One flat valve under a stove's floor sets the fire. Measure from the pivot, with ahead toward the stove's front, and left and right as a user facing the stove sees them. The air inlet in the floor runs from 45 mm left to 59 right; its back edge is 124.5 ahead and its front edge an arc of 151 radius. The pivot is an 8 mm shoulder. A 9.5 mm lever rod, welded underneath from 20 mm outward, points 22° right at slow fire and 22° left at full fire. Slow fire must still pass about 200 mm², and full fire 2,000 or more. A spring presses the valve up round the pivot with 175 N, while the lever and its grip pull down with about 0.5 Nm. The pedestal's front wall stands 156 ahead, and its flanges begin 133 to each side and 47 ahead and run backward. The surroundings are hot and dusty, and 2,000 are made a year.

A plate that turns needs no guides to clog, so the valve is a sector of 3 mm S235, laser-cut, deburred, welded to its lever and painted.

Its rim has a radius of 154: 3 beyond the inlet's arc and 2 inside the pedestal's wall. At slow fire its edges lap the inlet by about 5 on both sides. Swung 44° to the left, it frees about 2,340 mm² and stays some 13 clear of the pedestal's flange.

A 16 mm hole, 135 from the pivot, lies wholly over the inlet at slow fire. It passes 201 mm² however firmly the lever is pushed over, so the fire is never choked.

Behind the pivot the plate runs on as a half disc of 50 radius. The spring's 175 N acting on that length resists far more than the lever's 0.5 Nm and the plate's own weight, so the valve stays flat on the floor. The pivot hole is 8.3.

CAD program (OpenSCAD, mm):

```openscad
// Damper.

$fn = 96;

DUCT_T = 3;
LEVER_SWING = 22;
DAMPER_R = 154;
DAMPER_TAIL = 50;
DAMPER_HALF = 19;
DAMPER_HOLE = 8.3;
IDLE_D = 16;    // the air that is never shut off
IDLE_AT = 135;
CORNER_R = 3;

function polar(radius, angle) = radius * [cos(angle), sin(angle)];

// points along an arc about the origin, one per degree
function arc(radius, from, to) = [for (a = [from : to]) polar(radius, a)];

middle = -90 - LEVER_SWING;  // the lever lies along -y
rim = arc(DAMPER_R, middle - DAMPER_HALF, -87);
tail = arc(DAMPER_TAIL, middle + 90, middle + 270);

module damper() {
    linear_extrude(DUCT_T)
        difference() {
            // rounds the two corners of the rim
            offset(r = CORNER_R)
                offset(delta = -CORNER_R)
                    polygon(concat(rim, tail));
            circle(d = DAMPER_HOLE);
            translate(polar(IDLE_AT, middle))
                circle(d = IDLE_D);
        }
}

damper();
```
